- Moving top of an air slide; carries 9 kg and 30 N m. 3,000 a year.
- Datums: front face x = 0, centreline y = 0, z = 0 at 1 mm above the fixed body.
- Two guides, 86 x 17 x 12 mm: tops at z 15, centred at y ±23.8, from x 3; M5 screws at x 23 and 56, y ±25. One needs sideways preload.
- Fixed rail between them, 27 mm wide, top at z 15.
- Tooling on top: M6 at x 15 and 65, y ±28; 6 mm pins at x 15 and 55.
- M6 mounting bolts pass down at x 26 and 71.
- End plate: M6 at y ±38.5, z 8; 4 mm dowels at z 19.
- Stop block, +y side: 31 x 17 mm, centred at x 50.5, z 9.5, M6 15 mm apart; 2,000 N rearward at y 58.5.

The section is the same from end to end, so a 6061-T6 extrusion gives the channel and the sloping edges. It is sawn to 92 mm, milled and hard anodised.

The table is 92 mm wide and 28 mm high. Above the guides it is 13 mm thick, room for 12 mm wire thread inserts that let tooling screws be changed often. Two raised strips carry the tooling, so only they need to be flat. A vault clears the rail by 3.5 mm.

One guide rests against a shoulder. The other has 0.5 mm of room, and three M5 set screws through the skirt press it inward along the roller row.

The stop block sits in a pocket 3 mm deep. Its rear wall takes the knock: past the block's broken edge, 2,000 N on 2.7 x 17 mm is 44 MPa on average, so the screws need not take it in shear. They do hold the block against tipping: the knock lands 13.9 mm outside the middle of that contact, which makes 28 N m. The front screw, 22.7 mm from the edge that the block tips on, would hold this alone with 1.2 kN, and a tightened M6 clamps with several times that.

Two 12 mm holes pass the mounting bolts. The pin hole and slot are 6 mm wide once coated.

CAD program (CadQuery, mm):

```python
"""Table."""

import math
import cadquery as cq

LENGTH, WIDTH, HEIGHT = 108, 92, 62
EDGE = 0.3  # broken edges
LEAD = 0.5  # lead-in chamfers
POINT = 140  # drill point angle
SIDES = (-1, 1)


class Tapped:
    def __init__(self, d, pitch, core, mouth, length, depth):
        self.d, self.pitch, self.core = d, pitch, core
        self.mouth, self.length, self.depth = mouth, length, depth


BODY_L, BODY_H = 90.5, 33
BODY_X = LENGTH - BODY_L
PAD_H = 37
MOUNT_FIRST, MOUNT_PITCH = 23.5, 45
MOUNT_X = (MOUNT_FIRST, MOUNT_FIRST + MOUNT_PITCH)
DOWEL_L = 12
DOWEL_GRIP = 0.02
DOWEL_HOLE = DOWEL_L / 2 + 1
PIN_D, PIN_DEPTH, PIN_SLOT_L = 6, 6, 7  # 6 H9 hole and slot for the user's ISO 2338 pins
RAIL_W = 27
RAIL_H = 12
GUIDE_W = 17
RACE_GAP = 1.8
RACE_Z = PAD_H + RAIL_H / 2
GUIDE_Y = RAIL_W / 2 + RACE_GAP + GUIDE_W / 2
PLATE_T = 15
TABLE_L, TABLE_Z = 92, BODY_H + 1
TABLE_H = HEIGHT - TABLE_Z
STRIP_IN, STRIP_OUT, STRIP_H, STRIP_SLOPE = 19, 37, 1, 0.6  # raised mounting strips, with sloping sides
BEVEL = 3
DECK_H = TABLE_H - STRIP_H
SEAT_H = PAD_H + RAIL_H - TABLE_Z  # the guides' seat
SHOULDER_Y, PRELOAD_GAP = GUIDE_Y + GUIDE_W / 2, 0.5
VAULT_Y, VAULT_H = 16, 18.5  # clears the rail
TOOL_X, TOOL_Y = (15, 65), 28
INSERT = Tapped(7.3, 1, 6.3, 7.7, TABLE_H - SEAT_H, None)  # DIN 8140 seat of an M6 wire thread insert
GUIDE_SCREW_X, GUIDE_SCREW_Y = (23, 56), 25
GUIDE_TAP = Tapped(5, 0.8, 4.2, 6.6, TABLE_H - SEAT_H, None)
PIN_X, PIN_SLOT_X = TOOL_X[0], TOOL_X[0] + 40
ACCESS_D, ACCESS_X = 12, [BODY_X + x - PLATE_T for x in MOUNT_X]
PRELOAD_X = (23, 51, 79)
PRELOAD_TAP = Tapped(5, 0.8, 4.2, 5.6, WIDTH / 2 - SHOULDER_Y - PRELOAD_GAP, None)
PLATE_TAP = Tapped(6, 1, 5, 6.6, 13.5, 15.5)
PLATE_SCREW_Y, PLATE_SCREW_Z, PLATE_DOWEL_Z, PLATE_DOWEL = 38.5, 42, 53, 4
BLOCK_PLAY = 0.1  # of the stop block in its pocket
STOP_X = 50
STOP_L = 31
STOP_Y, STOP_SCREW_PITCH = WIDTH / 2 - BEVEL, 15
STOP_TAP = Tapped(6, 1, 5, 6.4, STOP_Y - SHOULDER_Y, None)
BOLT_Z = 43.5


def point_length(d):
    return d / 2 / math.tan(math.radians(POINT / 2))


def drilled_hole(*steps):
    """A hole with a drill point, as a solid under z = 0, through (diameter, depth) steps."""
    d, depth = steps[-1]
    profile = [(0, 0)] + [(d / 2, -z) for d, z in steps] + [(0, -depth - point_length(d))]
    return cq.Workplane("XZ").polyline(profile).close().revolve().val()


def tapped_hole(t):
    return drilled_hole((t.mouth, 0), (t.d, (t.mouth - t.d) / 2), (t.d, t.length), (t.core, t.length), (t.core, t.depth))


def dowel_hole(d):
    """Reamed for half the dowel's length, with room under it."""
    return drilled_hole((d + 2 * EDGE, 0), (d, EDGE), (d, DOWEL_HOLE))


def mirrored(half):
    return half + [(-y, z) for y, z in reversed(half)]


def table_section():
    top = [(WIDTH / 2 - LEAD, 0), (WIDTH / 2, LEAD), (WIDTH / 2, DECK_H - BEVEL), (WIDTH / 2 - BEVEL, DECK_H),
           (STRIP_OUT + STRIP_SLOPE, DECK_H), (STRIP_OUT, TABLE_H), (STRIP_IN, TABLE_H), (STRIP_IN - STRIP_SLOPE, DECK_H)]
    loose = -SHOULDER_Y - PRELOAD_GAP
    channel = [(loose - LEAD, 0), (loose, LEAD), (loose, SEAT_H), (-VAULT_Y, SEAT_H), (1 - VAULT_Y, VAULT_H), (VAULT_Y - 1, VAULT_H),
               (VAULT_Y, SEAT_H), (SHOULDER_Y, SEAT_H), (SHOULDER_Y, LEAD), (SHOULDER_Y + LEAD, 0)]
    return mirrored(top) + channel


top = cq.Workplane("XY", origin=(0, 0, TABLE_H))
deck = cq.Workplane("XY", origin=(0, 0, DECK_H))
front = cq.Workplane("ZY")  # local x is up

table = cq.Workplane("YZ").polyline(table_section()).close().extrude(TABLE_L)

# the user's locating slot
table = (
    table.copyWorkplane(deck)
    .pushPoints([(PIN_SLOT_X, 0)])
    .slot2D(PIN_SLOT_L, PIN_D)
    .cutBlind(-PIN_DEPTH)
    .edges(cq.selectors.BoxSelector(
        (PIN_SLOT_X - PIN_SLOT_L, -PIN_D, DECK_H - 0.1),
        (PIN_SLOT_X + PIN_SLOT_L, PIN_D, DECK_H + 0.1),
        boundingbox=True,
    ))
    .chamfer(EDGE)
)

table = (
    table.copyWorkplane(top)
    .pushPoints([(x, s * TOOL_Y) for x in TOOL_X for s in SIDES])
    .cskHole(INSERT.d, INSERT.mouth, 90, INSERT.length)
    .copyWorkplane(top)
    .pushPoints([(x, s * GUIDE_SCREW_Y) for x in GUIDE_SCREW_X for s in SIDES])
    .cskHole(GUIDE_TAP.d, GUIDE_TAP.mouth, 90, GUIDE_TAP.length)
    .copyWorkplane(deck)
    .pushPoints([(x, 0) for x in ACCESS_X])
    .cskHole(ACCESS_D, ACCESS_D + 2 * EDGE, 90, DECK_H)
    .copyWorkplane(deck)
    .pushPoints([(PIN_X, 0)])
    .cskHole(PIN_D, PIN_D + 2 * EDGE, 90, PIN_DEPTH)
)

# pocket and threads of the stop block
stop_x = STOP_X + STOP_L / 2 - PLATE_T
pocket = (
    cq.Workplane("XY")
    .box(STOP_L + BLOCK_PLAY, 2 * BEVEL, TABLE_H, centered=(True, True, False))
    .translate((stop_x, WIDTH / 2, 0))
)
table = (
    table.cut(pocket)
    .copyWorkplane(cq.Workplane("ZX", origin=(0, STOP_Y, 0)))
    .pushPoints([(BOLT_Z - TABLE_Z, stop_x + s * STOP_SCREW_PITCH / 2) for s in SIDES])
    .cskHole(STOP_TAP.d, STOP_TAP.mouth, 90, STOP_TAP.length)
    .copyWorkplane(cq.Workplane("XZ", origin=(0, -WIDTH / 2, 0)))
    .pushPoints([(x, RACE_Z - TABLE_Z) for x in PRELOAD_X])
    .cskHole(PRELOAD_TAP.d, PRELOAD_TAP.mouth, 90, PRELOAD_TAP.length)
)

# front face: screws and dowels of the end plate
plate_screw = tapped_hole(PLATE_TAP)
plate_dowel = dowel_hole(PLATE_DOWEL - DOWEL_GRIP)
table = (
    table.copyWorkplane(front)
    .pushPoints([(PLATE_SCREW_Z - TABLE_Z, s * PLATE_SCREW_Y) for s in SIDES])
    .cutEach(lambda loc: plate_screw.moved(loc), True)
    .copyWorkplane(front)
    .pushPoints([(PLATE_DOWEL_Z - TABLE_Z, s * PLATE_SCREW_Y) for s in SIDES])
    .cutEach(lambda loc: plate_dowel.moved(loc), True)
)

result = table
```
